- Fixed foot of a palletizing robot, between pedestal and swing reducer; 400 a year. Datum: swing axis at the pedestal's top face; Y points back.
- Reducer: 330 mm carrier with its face 195 mm up, held by twelve M16 on a 250 mm circle, screwed from below. An oil-tight cable tube with a foot of 104 × 22 mm stands on the axis.
- Pedestal: M24 threads at (±315, ±235) and (±235, ±315); a round 20 mm pin at (275, 275) and a 20 mm diamond pin at (−275, −275).
- Connector box: seat at Y = 361, four M8 at X = ±105, 70 and 145 mm up. Its cables pass into the base.
- A 44 mm pin on the arm circles at 270 mm radius, its tip 230 mm up. Stop it about 167° either way from the front.
- Worst load: 12 kN·m tilting, 5.3 kN·m about the axis.

The base joins a round reducer to a square bolt pattern and must stay hollow for cables. Ductile iron, sand cast over one core, gives that shape in one stiff piece, with only a pattern and a core box for tooling.

The skirt has 16 mm walls. The roof is 22 mm thick and grows to 37 mm under the reducer, whose carrier sits 5 mm deep in a milled seat. The underside is open, so the M16 screws can be reached.

It stands on four milled corner pads, which need less machining than a full face and cannot rock on a crowned middle. When the arm tilts it straight away from one bolt, that M24 takes 12,000 × 0.393 / 0.618 = 7.6 kN.

At the back, a 140 × 92 mm window lets the cables in from the box. Above it a lug about 80 mm wide rises to 252 mm, so it overlaps the swinging pin by 22 mm. A ring of low pads lies on the roof; one has a reamed hole for a gauge pin.

The model, in CadQuery:

```python
"""Base."""

import math
import cadquery as cq


def polar(length, angle):
    return length * math.cos(math.radians(angle)), length * math.sin(math.radians(angle))


DRAFT, STOCK, LEAD_IN = 1.5, 4, 0.8
PILOT_PLAY = 0.12
PITCH = {3: 0.5, 4: 0.7, 5: 0.8, 6: 1, 8: 1.25, 10: 1.5, 12: 1.75, 14: 1.5, 16: 2, 20: 2.5, 24: 3}  # M14 is the oil plugs' fine thread
CLEAR = {3: 3.4, 4: 4.5, 5: 5.5, 6: 6.6, 8: 9, 10: 11, 12: 13.5, 16: 17.5, 20: 22, 24: 26}
FIXTURE_D = 8  # holes by which a casting is screwed down for machining
PLUG_M, PLUG_HEAD, PLUG_L = 14, 19, 12  # DIN 908
MASTER_D, MASTER_DEPTH = 8, 14  # with an axis at zero, a gauge pin slides through a reamed hole into one in the next link
BASE_W, BASE_CORNER, BASE_FLANGE = 720, 70, (15, 50)
BASE_TOP, BASE_CEILING, BASE_SEAT, BASE_SEAT_D = 180, 158, 200, 396
BASE_SKIRT = ([(335, 160, 20), (275, 210, -30)], [(276, 140, 20), (248, 190, -30)])  # an eighth of the outline, below and above
BASE_ROOM = ([(319, 144, 20), (275, 210, -46)], [(272, 131, 16), (252, 193, -46)])
BASE_BOLTS = [(sx * x, sy * y) for sx in (1, -1) for sy in (1, -1) for x, y in ((315, 235), (235, 315))]
BASE_DOWELS = [(275, 275), (-275, -275)]
BASE_DOWEL_D = 20
BASE_DRAIN = (0, -66)  # lets the oil out of axis 1, through the pedestal
BASE_FIXTURE = [(sx * 312, sy * 312) for sx in (1, -1) for sy in (1, -1)]
BASE_PAD_R, BASE_SPOT, BASE_SPOT_D = 36, 48, 50
BASE_LUG = (80, 62, 270, 252)  # swing stop: width, length, distance from the axis, top
BASE_PORCH, BASE_WINDOW = (290, 361), (140, 92, 82)  # the box's seat: width, face; its window: width, height, middle
BASE_RIB = [(344, 166, 12), (294, 149, 12)]  # on each corner of the skirt: at its foot, at its top
BASE_STUDS, BASE_STUD_R, BASE_STUD = range(10, 360, 20), 240, (32, 45, 10)  # the ring of low pads on the top
BASE_NOTCHES, BASE_NOTCH = [polar(BASE_W / 2 - 2, a) for a in (0, 180, 270)], (14, 6)  # centre marks in the flange's lower edge
BOX_UP = 25
BOX_SEAT_SCREWS = [(x, z) for x in (-105, 105) for z in (45, 120)]
SWING_GEAR_OUTPUT = 330
SWING_GEAR_BOLTS = (16, 250, 12, 15)  # m, circle, count, phase
RECESS = 5  # every carrier sits so deep in what it is bolted to
TUBE_BORE = 88
TUBE_FOOT = (104, 22)
SWING_MASTER = (-120, -208)


def oblong(width, length, r, x=0, y=0):
    return [(x + sx * (width / 2 - r), y + sy * (length / 2 - r), r) for sx, sy in ((1, -1), (1, 1), (-1, 1), (-1, -1))]


def belt(circles, z=0, inset=0):
    """The outline of arcs and tangents round circles."""
    wheels = [(cq.Vector(x, y, z), r - inset) for x, y, r in circles]
    if len(wheels) == 1:
        return cq.Wire.makeCircle(wheels[0][1], wheels[0][0], cq.Vector(0, 0, 1))
    spans = list(zip(wheels, wheels[1:] + wheels[:1]))
    normals = [math.degrees(math.atan2((b - a).y, (b - a).x) - math.acos((ra - rb) / (b - a).Length)) for (a, ra), (b, rb) in spans]
    edges = []
    for k, ((a, ra), (b, rb)) in enumerate(spans):
        come, go = normals[k - 1], normals[k]
        turn = (go - come) % 360 if ra > 0 else -((come - go) % 360)
        edges.append(cq.Edge.makeThreePointArc(*(a + cq.Vector(*polar(ra, come + turn * part)) for part in (0, 0.5, 1))))
        edges.append(cq.Edge.makeLine(a + cq.Vector(*polar(ra, go)), b + cq.Vector(*polar(rb, go))))
    return cq.Wire.assembleEdges(edges)


def lean(height):
    return abs(height) * math.tan(math.radians(DRAFT))


def loft(lower, upper):
    return cq.Workplane(obj=cq.Solid.makeLoft([lower, upper], True))


def pad(circles, root, top, edge=0):
    """A cast pad that narrows by the draft from root to top, where its edge is rounded."""
    solid = loft(belt(circles, root), belt(circles, top, lean(top - root)))
    return solid.edges(">Z").fillet(edge) if edge else solid


def spun(profile):
    """A round piece, from points of radius and z."""
    return cq.Workplane("XZ").polyline(profile).close().revolve(360, (0, 0, 0), (0, 1, 0))


def column(points, z, d, height):
    """Upright cylinders that start at z; a negative height goes down."""
    return cq.Workplane("XY", origin=(0, 0, z)).pushPoints(points).circle(d / 2).extrude(height)


def tap(plane, points, m, depth, drilled=None):
    """A blind thread, with the tap drill three pitches deeper."""
    core, floor = (m - PITCH[m]) / 2, drilled or depth + 3 * PITCH[m]
    tool = spun([(0, 0), (m / 2, 0), (m / 2, -depth), (core, -depth), (core, -floor), (0, -floor - core * math.tan(math.radians(20)))]).val()
    return cq.Workplane(plane).pushPoints(points).eachpoint(lambda place: tool.moved(place), True)


def eightfold(eighth):
    quarter = eighth + [(y, x, r) for x, y, r in reversed(eighth)]
    return [(x * c - y * s, x * s + y * c, r) for c, s in ((1, 0), (0, 1), (-1, 0), (0, -1)) for x, y, r in quarter]


def base_body():
    low, high = BASE_FLANGE
    lug_w, lug_l, lug_y, lug_top = BASE_LUG
    body = loft(*(belt(eightfold(outline), z) for outline, z in zip(BASE_SKIRT, (low, BASE_TOP)))).edges(">Z").fillet(12)

    # the seat, with a fillet at its foot
    reach = BASE_SEAT_D / 2 + 2
    body = body.union(pad([(0, 0, BASE_SEAT_D / 2)], BASE_TOP - 5, BASE_SEAT + STOCK))
    body = body.edges(cq.selectors.BoxSelector((-reach, -reach, BASE_TOP - 1), (reach, reach, BASE_TOP + 1), boundingbox=True)).fillet(8)

    body = body.union(pad(oblong(lug_w, lug_l, 12, y=lug_y), BASE_TOP - 15, lug_top + STOCK))
    stud = pad(oblong(*BASE_STUD[:2], 6, BASE_STUD_R), BASE_TOP - 5, BASE_TOP + BASE_STUD[2], 3)
    studs = [stud.rotate((0, 0, 0), (0, 0, 1), a).val() for a in BASE_STUDS if a != 90]
    body = body.union(cq.Workplane().newObject(studs))
    ribs = [
        loft(belt([foot], low + 10), belt([head], BASE_TOP - 14)).edges(">Z").fillet(5).val()
        for foot, head in zip(*(eightfold([end]) for end in BASE_RIB))
    ]
    body = body.union(cq.Workplane().newObject(ribs))
    body = body.union(pad(oblong(BASE_W, BASE_W, BASE_CORNER), low, high, 8))
    body = body.union(pad(oblong(BASE_PORCH[0], 100, 16, y=BASE_PORCH[1] + 2 * STOCK - 50), low, BASE_TOP - 3, 6))
    for a, b in zip(BASE_BOLTS[::2], BASE_BOLTS[1::2]):
        body = body.union(pad([(*a, BASE_PAD_R), (*b, BASE_PAD_R)], low, -STOCK))

    # the porch's face, the feet and the lug's top are milled flat
    size = BASE_W + 100
    return body.intersect(
        cq.Workplane().box(size, size, lug_top, centered=(True, False, False)).translate((0, BASE_PORCH[1] - size, 0))
    )


def base_rooms():
    room = loft(*(belt(eightfold(outline), z) for outline, z in zip(BASE_ROOM, (BASE_FLANGE[0], BASE_CEILING))))
    width, height, middle = BASE_WINDOW
    window = (
        cq.Workplane("XZ", origin=(0, BASE_PORCH[1] + 40, middle))
        .rect(width, height)
        .extrude(130)
        .edges("|Y")
        .fillet(25)
    )
    return [room.edges(">Z").fillet(10), pad(oblong(BASE_PORCH[0] - 40, 90, 16, y=BASE_PORCH[1] - 72), BASE_FLANGE[0] + 15, BASE_CEILING - 3, 8), window]


DRAIN_SEAT = cq.Plane(origin=(*BASE_DRAIN, BASE_CEILING + 2), xDir=(1, 0, 0), normal=(0, 0, -1))
PORCH_FACE = cq.Plane(origin=(0, BASE_PORCH[1], BOX_UP), xDir=(-1, 0, 0), normal=(0, 1, 0))


def make_base():
    base = base_body()
    for room in base_rooms():
        base = base.cut(room)
    base = base.cut(column(BASE_FIXTURE, BASE_FLANGE[1], FIXTURE_D, -BASE_FLANGE[1]))

    # the reducer's seat, with a lead-in at its mouth
    base = base.cut(column([(0, 0)], BASE_SEAT, BASE_SEAT_D + 10, 3 * STOCK))
    pilot, foot, tube = (SWING_GEAR_OUTPUT + PILOT_PLAY) / 2, TUBE_FOOT[0] / 2, (TUBE_BORE + 8) / 2
    foot_z, floor_z = -RECESS - TUBE_FOOT[1], BASE_CEILING - BASE_SEAT
    seat = spun([
        (0, 0), (pilot + LEAD_IN, 0), (pilot, -LEAD_IN), (pilot, -RECESS),
        (foot, -RECESS), (foot, foot_z), (tube, foot_z), (tube, floor_z), (0, floor_z),
    ])
    base = base.cut(seat.translate((0, 0, BASE_SEAT)))
    m, circle, count, phase = SWING_GEAR_BOLTS
    heads = [polar(circle / 2, phase + 360 * k / count) for k in range(count)]
    base = base.cut(column(heads, BASE_CEILING + 2, 30, -3 * STOCK))
    base = base.cut(column(heads, BASE_CEILING + 2, CLEAR[m], BASE_SEAT - BASE_CEILING))

    base = base.cut(column(BASE_BOLTS, BASE_SPOT, BASE_SPOT_D, 3 * STOCK))
    base = base.cut(column(BASE_BOLTS, BASE_SPOT, CLEAR[24], -BASE_SPOT))
    base = base.cut(column(BASE_DOWELS, BASE_FLANGE[1], BASE_DOWEL_D, -BASE_FLANGE[1]))
    base = base.cut(tap(PORCH_FACE, BOX_SEAT_SCREWS, 8, 16))
    base = base.cut(cq.Workplane(DRAIN_SEAT).circle((PLUG_HEAD + 5) / 2).extrude(3 * STOCK))
    base = base.cut(tap(DRAIN_SEAT, [(0, 0)], PLUG_M, PLUG_L + 3, BASE_SEAT - BASE_CEILING - 5))
    base = base.cut(column(BASE_NOTCHES, BASE_FLANGE[0] + BASE_NOTCH[1], BASE_NOTCH[0], -BASE_NOTCH[1]))
    return base.cut(column([(-SWING_MASTER[1], -SWING_MASTER[0])], BASE_TOP + BASE_STUD[2], MASTER_D, -MASTER_DEPTH))


result = make_base()
```
